- Job: hold a small ball bearing at a fixed distance from a servo carrier, on the idle side of a robot joint.
- Datum: carrier face z = 0, joint axis as centre. The carrier has a 4.2 mm hole there, with an M3 nut behind it.
- Bearing: its end face is at z = 4.5. Inner ring 3 mm bore, 4.6 mm outside; the outer ring starts at 6.6 mm diameter and turns against the inner one.
- An M3 screw runs through the bearing and into the nut.
- Bearing, screw and spacer are joined beforehand and pushed in together through an 8 mm bore.
- Radial load at the bearing: 17 N, acting 6.5 mm from the carrier. The joint turns ±90°.
- 1,200 a year.

This piece has to clamp the inner ring only, stand firmly on the carrier and still fit through an 8 mm bore. It is 4.5 mm long with a 7 mm body, which leaves 0.5 mm all round in the bore and a good ring of contact outside the carrier's 4.2 mm hole.

At the bearing end, a 0.6 mm high nose tapers to 4.4 mm, inside the 4.6 mm inner ring. The body's shoulder therefore stays 0.6 mm clear of the outer ring.

The bore is tapped M3. Tightened against the bearing, the spacer locks it under the screw's head, and the three go in as one. The spacer then acts as the screw's shoulder on the carrier. The 17 N load tips it with 17 x 6.5 = 110 N mm. With 110 / 3.5 = 31 N of clamping it would just tip over its rim; to keep the whole ring of contact seated takes 110 x 3.5 / ((3.5² + 2.1²) / 4) = 92 N, and a tightened M3 screw gives several times that.

It is turned from C360 brass, which cuts and taps cleanly.

CAD program (build123d, mm):

```python
"""Pivot spacer."""

from build123d import *

CHAMFER = 0.3
SPACER_D, SPACER_L, SPACER_THREAD = 7, 4.5, 3  # tapped: it locks the bearing on the pivot screw and is that screw's shoulder
SPACER_NOSE_D, SPACER_NOSE_L = 4.4, 0.6  # bears on the inner ring only

bore, body, nose, shoulder = SPACER_THREAD / 2, SPACER_D / 2, SPACER_NOSE_D / 2, SPACER_L - SPACER_NOSE_L
with BuildPart() as spacer:
    with BuildSketch(Plane.XZ) as section:
        Polygon((bore, 0), (body, 0), (body, shoulder), (nose + SPACER_NOSE_L, shoulder), (nose, SPACER_L), (bore, SPACER_L), align=None)
        chamfer(section.vertices().group_by(Axis.X)[-1].sort_by(Axis.Y)[-1], CHAMFER)
    revolve(axis=Axis.Z)

result = spacer.part
```
